A floating brush deck hangs on two plastic trunnions that lie in half-round cradles of a robot's chassis. Something must hold each trunnion down and still let it turn.

- Trunnion: 4.0 mm thick, its axis level with the cradle's top face.
- The cradle has two posts of 6 mm diameter, 5.4 mm ahead of and behind the trunnion's axis, cored for 2.9 mm screws from above.
- The deck's arm moves past, its face 3.2 mm outboard of the cradle's middle.
- The deck swings by 6.5° in all, often, without grease.
- If the robot rests on its deck on a door sill, each trunnion pushes up with half of 34 N.
- It comes off for repair.
- 100,000 a year.

Seventeen newtons push up in the middle of a small bridge between two screws. The cap is a rounded bar, 6 mm wide and 3.6 mm thick, with a half-round groove of 4.3 mm diameter across its underside. Together with the cradle the groove leaves the trunnion 0.3 mm of play.

Over the groove 1.45 mm remain. With the screws 10.8 mm apart the bending moment is 17 × 10.8 / 4 = 46 N mm, which gives about 22 MPa there, a third of what acetal bears. Acetal also lets the trunnion turn dry.

The width matches the posts and leaves 0.2 mm to the passing arm. The cap is the same both ways round, so only its groove must face down. Upside down it would lie on the trunnion, about 1.85 mm clear of the posts, and the screws would pinch the trunnion; the gap shows before they are driven. It is moulded with a straight pull, its 3.2 mm screw holes included.

CAD program (build123d, mm):

```python
"""Trunnion cap."""

from math import acos, atan2, cos, degrees, hypot, radians, sin
from build123d import *

DRAFT = 0.6
CLEAR = 3.2
BOSS = 3.0


def polar(r, angle, centre=(0, 0)):
    return centre[0] + r * cos(radians(angle)), centre[1] + r * sin(radians(angle))


def discs(r, *centres):
    with BuildSketch() as sketch:
        with Locations(*centres or [(0, 0)]):
            Circle(r)
    return sketch.sketch


def link(a, ra, b, rb):
    """Two circles and the tangents between them."""
    way, span = degrees(atan2(b[1] - a[1], b[0] - a[0])), hypot(b[0] - a[0], b[1] - a[1])
    spread = degrees(acos((ra - rb) / span))
    with BuildSketch() as sketch:
        with BuildLine():
            ThreePointArc(polar(ra, way + spread, a), polar(ra, way + 180, a), polar(ra, way - spread, a))
            Line(polar(ra, way - spread, a), polar(rb, way - spread, b))
            ThreePointArc(polar(rb, way - spread, b), polar(rb, way, b), polar(rb, way + spread, b))
            Line(polar(rb, way + spread, b), polar(ra, way + spread, a))
        make_face()
    return sketch.sketch


def prism(sketch, z0, z1, draft=DRAFT, plane=Plane.XY):
    """Solids that have the outline of a sketch, or of several, at z0 and narrow by the draft on their way to z1."""
    solids, way = [], Vector(0, 0, 1 if z1 > z0 else -1)
    for face in [face for one in (sketch if isinstance(sketch, list) else [sketch]) for face in one.faces()]:
        solid = Solid.extrude(Pos(Z=z0) * face, (0, 0, z1 - z0))
        if draft:
            sides = [f for f in solid.faces() if abs(f.normal_at().Z) < 0.5]
            solid = solid.draft(sides, Plane((0, 0, z0), z_dir=way), draft)
        solids.append(plane * solid)
    return Part() + solids


def pad(sketch, z0, z1, draft=DRAFT, plane=Plane.XY):
    add(prism(sketch, z0, z1, draft, plane))


def pocket(sketch, z0, z1, draft=DRAFT, plane=Plane.XY):
    add(prism(sketch, z0, z1, draft, plane), mode=Mode.SUBTRACT)


def holes(d, centres, z0, z1, plane=Plane.XY):
    pocket(discs(d / 2, *centres), z0, z1, 0, plane)


SIDEWAYS = Plane.YZ  # sketched in y and z, extruded along x
CAP_SCREW = 5.4
CAP_T = 3.6

with BuildPart() as part:
    pad(link((0, -CAP_SCREW), BOSS, (0, CAP_SCREW), BOSS), 0, CAP_T)
    holes(4.3, [(0, 0)], -4, 4, SIDEWAYS)
    holes(CLEAR, [(0, side * CAP_SCREW) for side in (1, -1)], 0, CAP_T)

result = part.part
```
